Job: press a harvester saw's guide bar flat against its holder, and let go of it quickly when the bar is changed.

Positions are along the bar's centre line, from the swing axis.
- Bar: 6 mm thick, with an open slot 15 mm wide on its centre line.
- Holder: flat from 139 to 245 mm, with M12 threads at 187 and 215 mm. Two keys on it fill the slot to a depth of 5 mm and take the forces across the bar and toward the swing axis. The slot is open at that end, so only the clamp's grip and the chain keep the bar from sliding outward.
- The chain runs along the bar's edges, 46 mm from the centre line at 156 mm and further out beyond.
- Each screw is tightened to 20 kN; its head is 18 mm across flats.
- Sawdust, oil, rain; bars are changed by hirers with gloves on.
- 150 a year.

The keys carry the forces across the bar and toward the swing axis, so this part only has to squeeze. Its grip also keeps the bar from sliding out along its open slot: at a friction of 0.1, 2 × 20 kN hold 4 kN on the holder's face alone, and bar and chain weigh about 50 N. A flat plate is enough: S355, cut by laser, tumbled so that it has no burr for gloved hands, and zinc plated.

The screws pull right over the slot, so the plate works as a short bridge. Taken as a beam, 20 kN × 15 mm / 4 = 75 N m. Each screw has 45 mm of plate less its 13.5 mm hole. At 8 mm thick that gives about 220 MPa; at 6 mm it would be near 400 MPa, and the plate would bend into the slot.

It is 66 mm wide, so it bears on 25 mm of bar on each side of the slot and stays 13 mm inside the bar's edge, away from the chain. The 90 mm length, centred on the screws, backs the bar over most of the holder. The corners are rounded to 8 mm.

The keys end 1 mm below the bar's face, so the plate always lands on the bar.

The part in build123d (millimetres):

```python
"""Bar clamp. The origin lies on the swing axis and the bar runs along -y, so 187 mm along the bar is y = -187."""

import math
from typing import NamedTuple
from build123d import *

UP, DOWN = (0, 0, 1), (0, 0, -1)
M6 = (6, 1)
M8 = (8, 1.25)
M10 = (10, 1.5)
M12 = (12, 1.75)
M16 = (16, 2)
CLEARANCE = {M6: 6.6, M8: 9, M10: 11, M12: 13.5, M16: 17.5}
REAMING = 0.25  # what a reamer takes, on the diameter
BAR_SCREWS_Y, BAR_CLAMP = (-187, -215), (66, 90, 8)


def flat(point):
    return Vector(point[0], point[1])


def rounding(before, corner, after):
    """The arc that rounds a corner: its start, middle and end, and how far it turns to the left."""
    at, radius = flat(corner), corner[2] if len(corner) > 2 else 0
    back, on = (flat(before) - at).normalized(), (flat(after) - at).normalized()
    turn = math.atan2(on.cross(back).Z, -back.dot(on))
    if not radius:
        return at, at, at, turn
    reach = radius * abs(math.tan(turn / 2))
    return at + back * reach, at + (back + on).normalized() * (radius / math.cos(turn / 2) - radius), at + on * reach, turn


def outline(corners):
    """A face inside corners (x, y) or (x, y, radius)."""
    arcs = [rounding(corners[k - 1], corner, corners[(k + 1) % len(corners)]) for k, corner in enumerate(corners)]
    with BuildSketch() as sketch:
        with BuildLine():
            for (_, _, last, _), (start, middle, end, _) in zip(arcs[-1:] + arcs, arcs):
                if (start - last).length > 1e-4:
                    Line(last, start)
                if (end - start).length > 1e-4:
                    ThreePointArc(start, middle, end)
        make_face()
    return sketch.sketch


class Bore(NamedTuple):
    """A hole from a point on a face. Its kind: blind, through, flat (a flat floor), reamed, sunk (countersunk) or lead (a lead-in of 30 degrees)."""
    at: tuple
    along: tuple
    d: float
    depth: float
    kind: str = "blind"
    pitch: float = 0


def tap_drill(d, pitch):
    step = 0.05 if d - pitch <= 13 else 0.25
    return round(round((d - pitch) / step) * step, 2)


def bores(holes):
    """What a list of holes takes out of a piece; a blind hole ends in the drill's point, and the drill goes on past a tap or reamer."""
    solids = []
    for hole in holes:
        mouth = Plane(hole.at, z_dir=hole.along)
        if hole.kind == "lead":
            solids.append(Solid.make_cone(hole.d / 2 + hole.depth * math.tan(math.radians(30)), 0, hole.depth + hole.d / 2 / math.tan(math.radians(30)), mouth))
            continue
        solids.append(Solid.make_cylinder(hole.d / 2, hole.depth - 0.5 * (hole.kind == "reamed"), mouth))
        if hole.kind == "reamed":
            solids.append(Solid.make_cylinder((hole.d - REAMING) / 2, hole.depth, mouth))
        elif hole.pitch and hole.kind == "blind":
            solids.append(Solid.make_cylinder(tap_drill(hole.d, hole.pitch) / 2, hole.depth + 3 * hole.pitch, mouth))
        elif hole.kind == "blind":
            solids.append(Solid.make_cone(hole.d / 2, 0, 0.3 * hole.d, mouth.offset(hole.depth)))
        if hole.kind == "sunk":
            solids.append(Solid.make_cone(hole.d * 1.03, 0, hole.d * 1.03, mouth))
    return solids


def through(points, thickness, thread=None, d=0):
    """Holes down through a flat piece, tapped or plain."""
    return [Bore((x, y, thickness), DOWN, thread[0] if thread else d, thickness, "through", thread[1] if thread else 0) for x, y in points]


def pierced(corners, thickness, points=(), d=0):
    """A flat piece with round holes of one size."""
    with BuildPart() as plate:
        extrude(outline(corners), amount=thickness, dir=UP)
        if points:
            add(bores(through(points, thickness, d=d)), mode=Mode.SUBTRACT)
    return plate.part


def oblong(x0, x1, y0, y1, lower=0, upper=0):
    return [(x0, y0, lower), (x1, y0, lower), (x1, y1, upper), (x0, y1, upper)]


width, length, thickness = BAR_CLAMP
middle = sum(BAR_SCREWS_Y) / 2

result = pierced(oblong(-width / 2, width / 2, middle - length / 2, middle + length / 2, 8, 8), thickness, [(0, y) for y in BAR_SCREWS_Y], CLEARANCE[M12])
```
